Please design the upper plate of a welded cart frame that carries a robot arm; 300 a year. Datum: its top face, x forward, y = 0 in the middle.

- Below: four 35 mm square posts at x −135 and 190, y ±185. A 5 mm fork, which backs a stop button in the side wall, is welded on too, at x 50 to 125, y −227 to −232.
- Above: two 8 mm cheeks at y ±28 to 36, x 80 to 220. They bring 200 N m and 300 N from the arm, whose hose and leads rise between them.
- A stop switch ends just above x −110; its leads go down. Ribs flank it at y ±20 to 24.
- M5 screws from below hold the deck at (240, ±170), (164, ±193), (100, ±193), (−20, ±190), (−225, ±170) and (−232, 0), and the front shell at (150, ±216).
- The rear shell pulls off backward. Its two 7 mm studs, with 11 mm heads underneath, rest at (−90, ±216).
- Shell inner faces: x 288 and −274, y ±233.

Keep weight down; it sits high.

The plate has to pass the arm's moment out to the posts and let the rear shell's studs through. It is flat, so I laser cut it from 6 mm S235, which welds to posts and cheeks.

When the arm pulls forward, the rear posts hold 200 / 0.325 = 615 N. Beside the windows' front ends two strips, each 76 mm wide, carry that: 615 × 199 / (2 × 76 × 6² / 6) = 134 MPa, against a yield of 235.

Two windows of 288 × 110 mm take 2.9 kg out of the top of the cart. They stop at x 64, short of the cheeks, and at y 155, short of the posts.

Behind x −110 the plate narrows to y ±205, so the studs' 7 mm shoulders pass beside it. Flared mouths then lead the studs into slots 7.6 mm wide. Slots of 80 × 30 and 46 × 24 mm pass the arm's lines and the switch's leads. The screw holes are 6 mm for M5, and the edge stays at least 2 mm inside the shells.

CAD program (CadQuery, mm):

```python
"""Top plate. Narrow at the back, where the rear shell's studs pass on their way into its two slots."""

from math import cos, radians, sin, tan
import cadquery as cq

SHOULDER = cq.Vector(216, 0, 1040)  # where J1 and J2 meet
J1_TILT = 30
FOOT_FACE = -110
SKIRT_Z = 136
FRONT_X, REAR_X, HALF_WIDTH = 318, -299, 258  # at the skirt
FRONT_LEAN, SIDE_LEAN = 2, 1.6
BOW_Y, BOW_ANGLE, BOW_R, FRONT_R = 80, 8, 700, 90
SHELL_T = 4
TOP_STOP = cq.Vector(-118, 0, 916)
FLOOR_Z = 150
TOP_Z = 872
TOP_T = 6
SEAT_T = 12
SHELL_ROOM = 2
TOP_WINDOW, TOP_WINDOW_AT, TOP_NARROW = (288, 110, 25), (-80, 100), 205
STUD_CLEAT_X, STUD = -90, (7, 8, 7)  # the rear shell's upper studs: the shoulder's diameter and length, the thread's length
CLEAT_SCREW = 17
CLEATS = ((150, FLOOR_Z), (150, TOP_Z), (50, FLOOR_Z), (-200, FLOOR_Z), (STUD_CLEAT_X, TOP_Z))  # on both sides
DECK_POSTS = [(x, s * y) for x, y in ((240, 170), (164, 193), (100, 193), (-20, 190), (-225, 170)) for s in (-1, 1)] + [(-232, 0)]
PLATE_REAR_X = -245


def heading(azimuth, rise=0):
    return cq.Vector(cos(radians(azimuth)) * cos(radians(rise)), sin(radians(azimuth)) * cos(radians(rise)), sin(radians(rise)))


def side_y(z):
    return HALF_WIDTH - (z - SKIRT_Z) * tan(radians(SIDE_LEAN))


def hull(inset, top):
    """The cabinet ahead of the plate's rear edge, up to a height, leaning in, its front slightly bowed."""
    walls = [((FRONT_X, 0), 0, FRONT_LEAN)]
    for s in (-1, 1):
        walls += [((FRONT_X, s * BOW_Y), s * BOW_ANGLE, FRONT_LEAN), ((0, s * HALF_WIDTH), s * 90, SIDE_LEAN)]
    body = cq.Workplane("XY").box(500 - PLATE_REAR_X, 1000, top - SKIRT_Z, centered=(False, True, False)).translate((PLATE_REAR_X, 0, SKIRT_Z))
    for at, azimuth, lean in walls:
        out = heading(azimuth, lean)
        wall = cq.Plane(origin=cq.Vector(*at, SKIRT_Z) - out * inset, normal=out)
        body = body.cut(cq.Workplane(wall).rect(4000, 4000).extrude(1000))
    middle = (SKIRT_Z + top) / 2
    for y, r in ((BOW_Y, BOW_R), (HALF_WIDTH, FRONT_R)):
        left, right = (cq.selectors.NearestToPointSelector((FRONT_X, s * y, middle)) for s in (-1, 1))
        body = body.edges(left + right).fillet(r - inset)
    return body


def plan(z, inset):
    """The cabinet's outline at a height, laid on z = 0."""
    return hull(inset, z).faces(">Z").val().translate(cq.Vector(0, 0, -z))


def inner_y(z):
    return side_y(z) - SHELL_T / cos(radians(SIDE_LEAN))


def cleat_screws(level):
    return [(x, s * (inner_y(z) - CLEAT_SCREW)) for x, z in CLEATS if z == level for s in (-1, 1)]


J1_AXIS = heading(0, 90 - J1_TILT)
SEAT_UNDER = SHOULDER + J1_AXIS * (FOOT_FACE - SEAT_T)

stud_y, slot, mouth = inner_y(TOP_Z) - CLEAT_SCREW, STUD[0] + 0.6, STUD_CLEAT_X - 15

windows = (
    cq.Workplane("XY")
    .pushPoints([(TOP_WINDOW_AT[0], s * TOP_WINDOW_AT[1]) for s in (-1, 1)])
    .rect(TOP_WINDOW[0], TOP_WINDOW[1])
    .extrude(-TOP_T)
    .edges("|Z")
    .fillet(TOP_WINDOW[2])
)
notch = (
    cq.Workplane("XY")
    .polyline([
        (REAR_X, TOP_NARROW),
        (mouth - 5, TOP_NARROW),
        (mouth + 5, stud_y - slot / 2),
        (mouth + 5, stud_y + slot / 2),
        (mouth, stud_y + slot),
        (mouth, HALF_WIDTH),
        (REAR_X, HALF_WIDTH),
    ])
    .close()
    .extrude(-TOP_T)
    .union(
        cq.Workplane("XY")
        .center(mouth, stud_y)
        .slot2D(2 * (STUD_CLEAT_X + 2 - mouth) + slot, slot)
        .extrude(-TOP_T)
    )
)
stop_slot = cq.Workplane("XY").center(TOP_STOP.x + 8, 0).slot2D(46, 24).extrude(-TOP_T)
seat_slot = cq.Workplane("XY").center(SEAT_UNDER.x - 15, 0).slot2D(80, 30).extrude(-TOP_T)

plate = cq.Workplane(obj=cq.Solid.extrudeLinear(plan(TOP_Z, SHELL_T + SHELL_ROOM), cq.Vector(0, 0, -TOP_T)))
plate = (
    plate.cut(windows)
    .cut(notch)
    .cut(notch.mirror("XZ"))
    .cut(stop_slot)
    .cut(seat_slot)
    .cut(cq.Workplane("XY").pushPoints(cleat_screws(TOP_Z) + DECK_POSTS).circle(6 / 2).extrude(-TOP_T))
)

result = plate
```
